This cover closes the rod end of a 63 mm pneumatic cylinder. Datum: joint face and bore axis; x short side, y long side.
- The piston's buffer, 45 mm across, stops 15 mm inside the joint.
- A 29.96 mm cushion sleeve enters to 9.5 mm outside the joint, through a 30 × 40 × 7 seal.
- Rod cap: flange 37.6 × 1.8 mm, then a 31.95 mm seat; held by a 38 × 1.5 circlip.
- Guide rods, 25 mm, at (7, ±62.5), with 31 × 5 mm press-in wipers whose housings lie 11.5 to 16.5 mm outside the joint.
- Housing: M8 × 30 screws at (29.5, −54) and (−15, 71), 16.5 mm of thread each; 5 mm dowel at (24, 40).
- G1/4 port toward −y and a spare on −x. An M8 × 1 needle throttles the cushion air.
- The mouths of the switch slots (middle 37 mm of the broad sides) and a T-slot at y = 53 on −x stay open.
- A moving plate comes to 30 mm from the joint. Housing 78 × 162 mm.
- Proof 15 bar; the buffer strikes with up to 8 kN. 1,500 a year.

Many surfaces here seal or locate something, so I mill the cover from 6061-T6 plate and anodise it. It is 25 mm thick, 5 mm short of the moving plate.

A 62.94 mm spigot, 15 mm high, centres it in the bore and carries the O-ring. The 32 mm pocket runs through to the rod cap's recess and is bored from the spigot's side, so rod and cylinder share an axis.

The port's 9 mm channel lies at x = −16, where it opens into the edge of the pocket and still leaves 3 mm beside the 31 mm wiper seat. The spare port meets the same channel.

A 4 mm bypass starts just outside the buffer's 45 mm edge and meets the needle's bore, which slants at 30° past the side recess to the pocket. A 1 mm groove leads supply air under the seated buffer. The outline is 77 × 161 mm, so the housing alone touches the machine.

The part in CadQuery (millimetres):

```python
"""Front cover."""

import math
import cadquery as cq

M8_FINE_D, M8_FINE_CORE = 8, 7
G_QUARTER_D, G_QUARTER_CORE = 13.16, 11.8  # ISO 228 G1/4
DRILL_POINT = 140
EDGE = 0.4  # edge break
LEAD_IN = 0.5
SEAL_LEAD_ANGLE = 30  # where a seal enters
REAM_STOCK, PILOT_BEYOND = 0.2, 1
BORE = 63
WIDTH, LENGTH = 78, 162
FRONT_T = 25
ROD_X = 7
ROD_PITCH = 125
ROD_XY = [(ROD_X, -ROD_PITCH / 2), (ROD_X, ROD_PITCH / 2)]
ROD_HOLE = 28
WIPER_D, WIPER_H, WIPER_SUNK = 31, 5, 8.5  # the lip stays behind the rod's flats
RECESS_W = 40
RECESS_DEPTH = 7
NOTCH_Y, NOTCH_W, NOTCH_DEPTH = 53, 13, 21
COVER_CHAMFER = 1.5
COVER_SET_BACK = 0.5  # behind the milled mounting faces, so that the housing alone bears on the machine
COVER_W, COVER_L = WIDTH - 2 * COVER_SET_BACK, LENGTH - 2 * COVER_SET_BACK
FRONT_RECESS_R = 6.5
SCREW_XY = [(29.5, -54), (-15, 71)]
SCREW_GRIP = 13.5
SCREW_CLEAR = 9
FRONT_COUNTERBORE = 14
DOWEL_XY = (24, 40)
DOWEL_D = 5
DOWEL_DEPTH = 7
DOWEL_PLAY = 0.05
SPIGOT_D, SPIGOT_H = BORE - 0.06, 15
SPIGOT_GROOVE_D, SPIGOT_GROOVE_W, SPIGOT_GROOVE_AT = 59, 3.2, 6  # O-ring groove
POCKET_D, POCKET_FLOOR = 32, 6
CUSHION_GROOVE_D, CUSHION_GROOVE_W, CUSHION_GROOVE_AT = 40, 7, 2.5  # for a cushion seal 30 x 40 x 7
PORT_X = -16
FRONT_PORT_LEVEL = 10
PORT_THREAD, PORT_DRILLED, CHANNEL_D = 10, 14, 9
SPARE_PORT_Y = -36  # fittings seal on the cover's flat side, which is free over 20 across as ISO 1179-1 asks
BYPASS_XY = (-14, 21)
BYPASS_D = 4
AIR_GROOVE_W, AIR_GROOVE_DEPTH = 5, 1  # leads supply air under the seated buffer to the whole piston
NEEDLE_ANGLE = 30
NEEDLE_RING_D = 11
NEEDLE_RING_AT = 23
NEEDLE_RING_GROOVE_D, NEEDLE_RING_GROOVE_W = 11.4, 1.1  # DIN 472 11 x 1
NEEDLE_MOUTH_AT = math.ceil((COVER_W / 2 + BYPASS_XY[0]) / math.cos(math.radians(NEEDLE_ANGLE)) + NEEDLE_RING_D / 2)  # clear of the side face
NEEDLE_BORE, NEEDLE_BORE_AT = 10, 14.5
NEEDLE_THREAD_AT, NEEDLE_SEAT_AT, NEEDLE_EXIT_AT = 2.5, -3.5, -16
CIRCLIP_MARGIN = 2
CIRCLIP_GROOVE_D = 40
CIRCLIP_GROOVE_W = 1.6
CAP_RECESS_D = 38
CAP_FLANGE_T = 1.8
CAP_RECESS_DEPTH = CIRCLIP_MARGIN + CIRCLIP_GROOVE_W + CAP_FLANGE_T


def facing(point, normal):
    """A place on a face, with z out of the metal."""
    return cq.Location(cq.Plane(origin=point, normal=normal))


def half_section(*points):
    """An outline of (radius, z), to revolve about z."""
    return cq.Workplane("XZ").polyline(points).close()


def ring_section(inner_d, outer_d, z0, z1):
    return half_section((inner_d / 2, z0), (outer_d / 2, z0), (outer_d / 2, z1), (inner_d / 2, z1))


def ramp(across, angle=SEAL_LEAD_ANGLE):
    """Length of a seal's lead-in."""
    return across / math.tan(math.radians(angle))


def tip(d):
    """Length of a drill's point."""
    return d / 2 / math.tan(math.radians(DRILL_POINT / 2))


def hole(place, *steps, mouth=0.0, pointed=False, for_seal=False):
    """The tool for a hole of (diameter, depth) steps at a place, with a chamfered mouth."""
    top = ramp(mouth) if for_seal else mouth
    points = [(0, 0)] + ([(steps[0][0] / 2 + mouth, 0)] if mouth else [])
    for d, depth in steps:
        points += [(d / 2, -top), (d / 2, -depth)]
        top = depth
    points.append((0, -top - (tip(steps[-1][0]) if pointed else 0)))
    return cq.Workplane(obj=half_section(*points).revolve().val().moved(place))


def pilot(d):
    """The stock drill that goes before a reamer."""
    return round(20 * (d - REAM_STOCK)) / 20


def reamed(place, d, depth, mouth=EDGE):
    return hole(place, (d, depth), (pilot(d), depth + PILOT_BEYOND), mouth=mouth, pointed=True)


NEEDLE_WAY = cq.Vector(-math.cos(math.radians(NEEDLE_ANGLE)), math.sin(math.radians(NEEDLE_ANGLE)), 0)


def on_needle(station, z):
    """A place on a cushion needle's axis, with z pointing out of the cover."""
    return facing(cq.Vector(*BYPASS_XY, z) + NEEDLE_WAY * station, NEEDLE_WAY)


def port(place, channel):
    return hole(place, (G_QUARTER_D, PORT_THREAD), (G_QUARTER_CORE, PORT_DRILLED), (CHANNEL_D, channel), mouth=EDGE, pointed=True)


# The joint face is z = 0; the plate lies below it, the spigot above
outward, inward, level = (0, 0, -1), (0, 0, 1), -FRONT_PORT_LEVEL

recesses = (
    cq.Workplane("XY")
    .pushPoints([(WIDTH / 2, 0), (-WIDTH / 2, 0)])
    .rect(2 * RECESS_DEPTH, RECESS_W)
    .extrude(-FRONT_T)
    .edges("|Z")
    .fillet(FRONT_RECESS_R)
)
notch = cq.Workplane("XY").center(-WIDTH / 2, NOTCH_Y).slot2D(2 * NOTCH_DEPTH, NOTCH_W).extrude(-FRONT_T)
cover = (
    cq.Workplane("XY")
    .rect(COVER_W, COVER_L)
    .extrude(-FRONT_T)
    .edges("|Z")
    .chamfer(COVER_CHAMFER)
    .cut(recesses)
    .cut(notch)
    .faces("<Z")
    .edges()
    .chamfer(EDGE)
)

# Spigot with its O-ring groove, and the cushion pocket with its seal groove
r = SPIGOT_D / 2
cover = cover.union(half_section((0, 0), (r, 0), (r, SPIGOT_H - LEAD_IN), (r - LEAD_IN, SPIGOT_H), (0, SPIGOT_H)).revolve())
cover = cover.cut(ring_section(SPIGOT_GROOVE_D, BORE, SPIGOT_GROOVE_AT, SPIGOT_GROOVE_AT + SPIGOT_GROOVE_W).revolve())
cover = cover.cut(hole(facing((0, 0, SPIGOT_H), inward), (POCKET_D, SPIGOT_H + FRONT_T - POCKET_FLOOR), mouth=LEAD_IN))
groove = SPIGOT_H - CUSHION_GROOVE_AT
cover = cover.cut(ring_section(0, CUSHION_GROOVE_D, groove - CUSHION_GROOVE_W, groove).revolve())

cover = cover.cut(reamed(facing((*DOWEL_XY, 0), inward), DOWEL_D + DOWEL_PLAY, DOWEL_DEPTH))
for xy in ROD_XY:
    place = facing((*xy, -FRONT_T), outward)
    cover = cover.cut(hole(place, (ROD_HOLE, FRONT_T)))
    cover = cover.cut(hole(place, (WIPER_D, WIPER_SUNK + WIPER_H), mouth=EDGE))
for xy in SCREW_XY:
    place = facing((*xy, -FRONT_T), outward)
    cover = cover.cut(hole(place, (FRONT_COUNTERBORE, FRONT_T - SCREW_GRIP), (SCREW_CLEAR, FRONT_T)))

# Working port; its channel passes the guide rod and opens into the pocket
cover = cover.cut(port(facing((PORT_X, -COVER_L / 2, level), (0, -1, 0)), COVER_L / 2))
# Spare port into the same channel
cover = cover.cut(port(facing((-COVER_W / 2, SPARE_PORT_Y, level), (-1, 0, 0)), COVER_W / 2 + PORT_X))

# Cushion bypass: from the cylinder to the needle
cover = cover.cut(hole(facing((*BYPASS_XY, SPIGOT_H), inward), (BYPASS_D, SPIGOT_H + FRONT_PORT_LEVEL), pointed=True))
# Air groove across the buffer's seat
air_groove = (
    cq.Workplane("XY", origin=(BYPASS_XY[0] / 2, BYPASS_XY[1] / 2, SPIGOT_H))
    .slot2D(math.hypot(*BYPASS_XY) + AIR_GROOVE_W, AIR_GROOVE_W, math.degrees(math.atan2(BYPASS_XY[1], BYPASS_XY[0])))
    .extrude(-AIR_GROOVE_DEPTH)
)
cover = cover.cut(air_groove)

# The needle's bore crosses the bypass and leads through its seat to the pocket
cover = cover.cut(hole(on_needle(NEEDLE_MOUTH_AT, level), (NEEDLE_RING_D, NEEDLE_MOUTH_AT - NEEDLE_RING_AT)))
cover = cover.cut(hole(on_needle(NEEDLE_RING_AT + NEEDLE_RING_GROOVE_W, level), (NEEDLE_RING_GROOVE_D, NEEDLE_RING_GROOVE_W)))
steps = ((NEEDLE_BORE, NEEDLE_BORE_AT), (M8_FINE_D, NEEDLE_THREAD_AT), (M8_FINE_CORE, NEEDLE_SEAT_AT), (BYPASS_D, NEEDLE_EXIT_AT))
cover = cover.cut(
    hole(on_needle(NEEDLE_RING_AT, level), *[(d, NEEDLE_RING_AT - at) for d, at in steps], mouth=EDGE, for_seal=True, pointed=True)
)

# Cap recess with its circlip groove, open to the pocket
cover = cover.cut(hole(facing((0, 0, -FRONT_T), outward), (CAP_RECESS_D, CAP_RECESS_DEPTH), mouth=EDGE))
cover = cover.cut(hole(facing((0, 0, CAP_RECESS_DEPTH - FRONT_T), outward), (POCKET_D, POCKET_FLOOR), mouth=LEAD_IN, for_seal=True))
groove = CIRCLIP_MARGIN - FRONT_T
cover = cover.cut(ring_section(0, CIRCLIP_GROOVE_D, groove, groove + CIRCLIP_GROOVE_W).revolve())

result = cover
```
